Background: ten lines climb a robot's arm side by side and flex at the elbow. At four places they need a holder that keeps their order and stops them rubbing.

Requirements:
1. In order across the arm: 11, 6, 11, 6, 7, 7, 11, 6, 8 and 8 mm.
2. Two holders lie in a channel 130 mm wide and 38 deep, closed by a sheet cover. One sits in a window of 131 × 38 mm. One stands on a flat tray.
3. Plugs are fitted before the lines go in.
4. Taking off the cover or tray must free the lines without unplugging anything.
5. One design for all four places, so 1,600 a year.
6. Oil mist; constant small movement.

Constant movement against cable jackets asks for rubber, and oil mist for NBR. One moulded block of 132 × 39 × 20 mm serves all four places.

The holes match the lines and stand on an even pitch of 12 mm. The thinnest wall, between a 7 and an 11 mm line, is then 3 mm. From each hole a 0.6 mm slit runs to one long edge, so a line with its plug can be laid in.

The other long edge stays whole, and there the block is bonded to its cover or tray, where it has one. In the channel the slits face the floor, which shuts them. When the cover or tray comes off, the comb brings the lines along: between two slits stand 11.4 mm of rubber, which can't pass the 3 to 5.5 mm between two lines everywhere at once. The lines are then drawn out through their slits one by one, from the ends inward, with their plugs still connected.

So the comb as drawn misses requirement 4: taking off the cover or tray doesn't by itself free the lines. The block must be cut in two along the line through the holes' centres. One half stays bonded to the cover or tray. In the channel the other half stays behind, squeezed between the side walls, and the lines lie open in it once the cover is off. On the tray a cable tie round the tray and both halves holds the upper one, and is cut before the tray comes off. Into the window both halves are pushed together.

The block is 2 mm wider and 1 mm deeper than the channel, and 1 mm larger each way than the window, so it sits tight there without fasteners.

The model, in FreeCAD:

```python
"""Harness comb."""

import FreeCAD as App
import Part
from FreeCAD import Vector

LINES = {
    "J1 power": (18, 28, 180), "J1 encoder": (6, 34, 210), "J2 power": (18, 28, 300), "J2 encoder": (6, 34, 330),
    "J3 power": (18, 28, 120), "J3 encoder": (6, 34, 150),
    "J5 power": (11, 28, 0), "J5 encoder": (6, 34, 30), "J4 power": (11, 28, 240), "J4 encoder": (6, 34, 270), "user 1": (7, 11, 270), "user 2": (7, 11, 180),
    "J6 power": (11, 28, 60), "J6 encoder": (6, 34, 90), "air 1": (8, 11, 0), "air 2": (8, 11, 90),
}
LANES = {name: 12 * (k - 4.5) for k, name in enumerate(list(LINES)[6:])}
COMB = (132, 39)
RUBBER = 20
SLIT = 0.6


def make_harness_comb():
    comb = Part.makeBox(*COMB, RUBBER, Vector(-COMB[0] / 2, -COMB[1] / 2, 0))
    corners = [e for e in comb.Edges if e.BoundBox.ZLength > RUBBER / 2]
    comb = comb.makeFillet(3, corners)
    cutters = []
    for line, lane in LANES.items():
        hole = Part.makeCylinder(LINES[line][0] / 2, RUBBER, Vector(lane, 0, 0))
        # the seam of the hole lies in the slit
        hole.rotate(Vector(lane, 0, 0), Vector(0, 0, 1), 90)
        slit = Part.makeBox(SLIT, COMB[1], RUBBER, Vector(lane - SLIT / 2, 0, 0))
        cutters += [hole, slit]
    return comb.cut(cutters).removeSplitter()


result = make_harness_comb()
Part.show(result)
```
